- Job: rear wall and floor of a small roof crawler's watertight hull.
- Datum: midway between the four axles; x forward, y left, z up, in mm.
- Side plates close the hull at y ±78. The nose-and-top sheet meets the floor at x 98, z −22, and lies over the rear wall at z 32. The wall's outer face is at x −119.
- Rear wall: pump motor 28 across at y −9, z −1, with M3 posts 22 to each side. Tank bracket on M4 at y ±30, z 24.5 and at y ±52, z −13.
- Gearboxes stand 3 ahead of the wall's outer face, opposite the lower M4 pair.
- Floor: M3 posts at x −72 and 20, y ±32, and at x 81, y ±55. Drain grommets for 11 mm holes at x 38, y ±43.
- The bracket passes on blows of about 11 N m, and up to 20 N m if they land on its far end; both are estimates.
- Rain and wet grit outside; 20 a year.

The hull must stay tight, so I fold wall and floor from one strip. The low rear edge between them then has no seam. 5052-H32 sheet, 1.5 mm thick, bends at an inside radius of 1.5 mm and welds to the side plates and nose.

The strip is 156 mm wide, to fit between the side plates. The wall stops at z 32, so the top sheet can lie on its edge.

All holes are laser-cut flat. The upper bracket holes are 5.4 mm for clinch nuts. The lower ones are 4 mm for clinch studs with flush heads, because only 1.5 mm is left between wall and gearbox. The two rows are 37.5 mm apart, so 11 N m becomes about 290 N and 20 N m about 530 N, taken near the rim and the floor rather than in the middle of the thin wall. Holes of 4.2 mm take the pressed M3 posts, and the pump's opening is 28.5 mm.

CAD program (build123d, mm):

```python
"""Tray. Rear wall and floor."""

from build123d import *

CLINCH = {4: (7.9, 2, 5.4)}  # across, high, hole
RIGHT, LEFT = -1, 1
SIDES = (RIGHT, LEFT)
HULL_HALF = 78
SHEET_T = 1.5
HULL_REAR_X = -119
DECK_Z = 36
HULL_BOTTOM = -22
FLOOR_SEAM_X = 98
DECK_GAP = 2.5
HULL_TOP = DECK_Z - DECK_GAP
BOARD_X = -26
BOARD_L = 100
BOARD_W = 72
BOARD_HOLES = [(x * (BOARD_L / 2 - 4), y * (BOARD_W / 2 - 4)) for x in (-1, 1) for y in (-1, 1)]
STANDOFF_D = 4.2  # clinch standoff M3
BATTERY_X = 81
BATTERY_POST_Y = 55
GROMMET_HOLE = 11
PAN_X = 38
DRAINS_AT = [(PAN_X, s * 43) for s in SIDES]
SHELF_SCREWS = [(-30, 24.5), (30, 24.5)]  # y, z
SHELF_LEG_W = 76
SHELF_RELIEF = 3
SHELF_FOOT_W = 22
SHELF_FOOT_Y = (SHELF_LEG_W + SHELF_FOOT_W) / 2 + SHELF_RELIEF
STUD_D = 4
STUD_Z = -13
SHELF_STUDS = [(s * SHELF_FOOT_Y, STUD_Z) for s in SIDES]
PORT_Z = -1
PORT_SPAN = 18
PUMP_Y = -PORT_SPAN / 2
PUMP_Z = PORT_Z
PUMP_EARS = 44
PUMP_HOLE = 28.5


def rod(d, start, end):
    """A round bar from point to point."""
    way = Vector(end) - Vector(start)
    return Solid.make_cylinder(d / 2, way.length, Plane(start, z_dir=way))


def folded(corners, t, r):
    """The section of a sheet of thickness t, bent at the inner radius r. It lies left of its outer corners."""
    ways = [(Vector(b) - Vector(a)).normalized() for a, b in zip(corners, corners[1:])]
    left = [Vector(-w.Y, w.X) for w in ways]
    inner = [Vector(c) + (a + b) * (t / (1 + a.dot(b))) for c, a, b in zip(corners, left[:1] + left, left + left[-1:])]
    turns = [a.cross(b).Z > 0 for a, b in zip(ways, ways[1:])]
    with BuildSketch() as sketch:
        Polygon(*corners, *inner[::-1], align=None)
        for outer, other, inward in zip(corners[1:], inner[1:], turns):
            fillet(sketch.vertices().sort_by_distance(Vector(outer))[0], r + t if inward else r)
            fillet(sketch.vertices().sort_by_distance(other)[0], r if inward else r + t)
    return sketch.sketch


TRAY_CORNERS = [(HULL_REAR_X, HULL_TOP - SHEET_T), (HULL_REAR_X, HULL_BOTTOM), (FLOOR_SEAM_X, HULL_BOTTOM)]
STANDOFFS_AT = [*((BOARD_X + x, y) for x, y in BOARD_HOLES), *((BATTERY_X, s * BATTERY_POST_Y) for s in SIDES)]
PUMP_SCREWS = [(PUMP_Y + s * PUMP_EARS / 2, PUMP_Z) for s in SIDES]
TRAY_HOLES = [  # the face (counted along the corners), the place on its outside, the diameter
    (0, (HULL_REAR_X, PUMP_Y, PUMP_Z), PUMP_HOLE),
    *((0, (HULL_REAR_X, y, z), STANDOFF_D) for y, z in PUMP_SCREWS),
    *((0, (HULL_REAR_X, y, z), CLINCH[4][2]) for y, z in SHELF_SCREWS),
    *((0, (HULL_REAR_X, y, z), STUD_D) for y, z in SHELF_STUDS),
    *((1, (x, y, HULL_BOTTOM), STANDOFF_D) for x, y in STANDOFFS_AT),
    *((1, (x, y, HULL_BOTTOM), GROMMET_HOLE) for x, y in DRAINS_AT)]
corners = TRAY_CORNERS
holes = TRAY_HOLES

with BuildPart() as sheet:
    extrude(Plane.XZ * folded(corners, SHEET_T, SHEET_T), HULL_HALF, both=True)
    for face, at, d in holes:
        (x0, z0), (x1, z1) = corners[face:face + 2]
        inward = Vector(z0 - z1, 0, x1 - x0).normalized()
        add(rod(d, Vector(at) - inward, Vector(at) + inward * (SHEET_T + 0.5)), mode=Mode.SUBTRACT)

result = sheet.part
```
